- This part joins a vehicle wire to a metal post on the back of a glass lamp. 400,000 are needed a year.
- Datum: the post's axis and the flat glass face round its foot. "Outward" is away from the lamp's centre.
- Post: 5.6 mm across, straight from 8.3 to 10.5 mm above the face, closed end at 11.2 mm. It can be soldered.
- Glass rib: runs outward and ends 13.85 mm from the axis. Its top is 3 mm below the face and 3 mm wide at that end, widening slightly inward. The flanks slope 20°.
- Glass beside the rib: the face's edge is 9 mm from the axis. Outward of it the glass falls at 34° to the axis, to 5.3 mm below the face, then more gently.
- Screw: brass No. 8-32 × 1/4 with an 8 mm head. It must open at least 2 mm for a wire, with at least two turns engaged.
- Loads at the screw: 1.2 N m and 80 N from a screwdriver; 50 N on the wire, sideways or away from the glass.
- Inward limit: 9.2 mm from the axis, for insulation. A glass stub, 2.5 mm in radius and 11.25 mm inward, ends 10.5 mm above the face.
- Outdoor use.

One strip has to hold the post, take the screw and brace itself on the rib. I stamp it in a progressive die from 1 mm brass C260, 12.7 mm wide.

A drawn cup of 5.8 mm bore fits over the post with 0.1 mm of solder gap and a 2.2 mm lap. Outward, the strip slopes down 37° as the screw's seat, then turns into a leg. The leg ends in a V-shaped fork that seats on the rib's flanks without play, so the rib takes the screwdriver's twist.

A wire pulled away from the glass bends the strip beside a lanced tab. There 10.3 mm of width remains, and 50 N at 6.9 mm gives about 200 MPa, against some 300 MPa at yield. The tab is lanced without a gap to keep that width.

An extruded collar makes the thread 2.2 mm long, or 2.8 turns. Inward, a tongue rises over the glass stub and stops 9.0 mm from the axis; solder can pool at its root.

The model, in CadQuery:

```python
"""Terminal lug.

The origin is on the post's axis, at the underside of the flat strip, 9.8 mm above the glass face.
+X points outward and +Z away from the glass.
POLE_X, RIB_X, RIB_Z and LUG_Z are places in the lamp: X from its centre, Z on a scale that has the glass face at 48.7.
"""

from math import cos, radians, sin, tan
import cadquery as cq

POLE_X = 11.25
RIB_X, RIB_Z, RIB_DRAFT = 25.1, 45.7, 20
RIB_W = 3
TIP_D = 5.6
LUG_Z, BEND_R = 58.5, 1
LUG_T, COLLAR_H = 1, 1.2
LUG_W = 12.7
CORNER_R = 0.5
PLATE_X = 3.9
CUP_BORE, CUP_H = TIP_D + 0.2, 1.5  # the strip stays flat under the cup's punch
TONGUE_X, TONGUE_ANGLE, TONGUE_L, TONGUE_TIP = 5.15, 50, 3.2, 1.75
TONGUE_W = 9.5
TAB_X, TAB_ANGLE, TAB_TIP = 4.9, 35, 0.6
TAB_W = 2.4  # lanced without a gap, so that the strip beside it bears a pull on the wire
SEAT_X, SEAT_ANGLE, SEAT_L = 7.35, 37, 9.1
LEG_LEAN, LEG_L = 12, 9.6
FORK_DEPTH = 2.3  # its V seats on the rib's flanks as the cup is soldered, and takes the screwdriver's torque without play
THREAD_D = 4.17


def toward(angle):
    return cq.Vector(cos(radians(angle)), sin(radians(angle)))


SHOULDER = cq.Vector(SEAT_X, LUG_T / 2)
HEEL = SHOULDER + toward(-SEAT_ANGLE) * SEAT_L
FOOT = HEEL + toward(-90 - LEG_LEAN) * LEG_L
SEAT = cq.Location((SEAT_X, 0, LUG_T / 2), (0, SEAT_ANGLE, 0)) * cq.Location((SEAT_L / 2, 0, LUG_T / 2))
RIB_TAPER = tan(radians(LEG_LEAN)) * tan(radians(RIB_DRAFT))  # the rib narrows outward, so that the leaning fork lies flat on its flanks
FORK_W, FORK_ROOT_W = (RIB_W + 2 * (RIB_X - POLE_X - p.x) * RIB_TAPER + 2 * (RIB_Z - LUG_Z - p.y) * tan(radians(RIB_DRAFT))
                       for p in (FOOT, FOOT + toward(90 - LEG_LEAN) * FORK_DEPTH))


def strap(points, width):
    """Strip bent along a middle line."""
    # The line starts along +X; its left side is drawn out, then its right side back
    outline = cq.Workplane("XZ").moveTo(points[0].x, points[0].y + LUG_T / 2)
    for run in (points, points[::-1]):
        headings = [(q - p).normalized() for p, q in zip(run, run[1:])]
        sides = [cq.Vector(-d.y, d.x) * (LUG_T / 2) for d in headings]
        for i, corner in enumerate(run[1:-1]):
            setback = (BEND_R + LUG_T / 2) * tan(headings[i].getAngle(headings[i + 1]) / 2)
            start = corner - headings[i] * setback + sides[i]
            end = corner + headings[i + 1] * setback + sides[i + 1]
            outline = outline.lineTo(start.x, start.y).tangentArcPoint((end.x, end.y), relative=False)
        near, far = run[-1] + sides[-1], run[-1] - sides[-1]
        outline = outline.lineTo(near.x, near.y).lineTo(far.x, far.y)
    return outline.close().extrude(width / 2, both=True)


middle = cq.Vector(0, LUG_T / 2)
root, tab_root = middle - cq.Vector(TONGUE_X, 0), middle + cq.Vector(TAB_X, 0)
knee = root + toward(180 - TONGUE_ANGLE) * TONGUE_L
tab_knee = tab_root + toward(TAB_ANGLE) * (SEAT_X - TAB_X)
lug = strap([middle - cq.Vector(PLATE_X, 0), SHOULDER, HEEL, FOOT], LUG_W)
lug = lug.union(strap([knee - cq.Vector(TONGUE_TIP, 0), knee, root, middle], TONGUE_W))

# Tab, lanced through the seat's bend and then raised
lug = lug.cut(strap([middle, SHOULDER, SHOULDER + toward(-SEAT_ANGLE) * TAB_TIP], TAB_W))
lug = lug.union(strap([middle, tab_root, tab_knee, tab_knee + toward(TAB_ANGLE - SEAT_ANGLE) * TAB_TIP], TAB_W))

# Fork
fork = (
    cq.Workplane("YZ")
    .polyline([(-FORK_W / 2, 0), (FORK_W / 2, 0), (FORK_ROOT_W / 2, FORK_DEPTH), (-FORK_ROOT_W / 2, FORK_DEPTH)])
    .close()
    .extrude(LUG_T, both=True)
    .rotate((0, 0, 0), (0, 1, 0), LEG_LEAN)
    .translate((FOOT.x, 0, FOOT.y))
)
lug = lug.cut(fork)
lug = (
    lug.edges("%LINE")
    .filter(lambda e: abs(e.Length() - LUG_T) < 1e-4 and abs(e.Center().y) > TAB_W / 2 + 0.01)
    .fillet(CORNER_R)
)

# Cup and threaded collar
for place, bore, height in [(cq.Location((0, 0, LUG_T)), CUP_BORE, CUP_H), (SEAT, THREAD_D, COLLAR_H)]:
    plane = cq.Plane(place)
    lug = lug.union(cq.Workplane(plane).circle((bore + LUG_T) / 2).extrude(-(LUG_T + height)))
    lug = lug.cut(cq.Workplane(plane).circle(bore / 2).extrude(-(LUG_T + height)))

result = lug
```
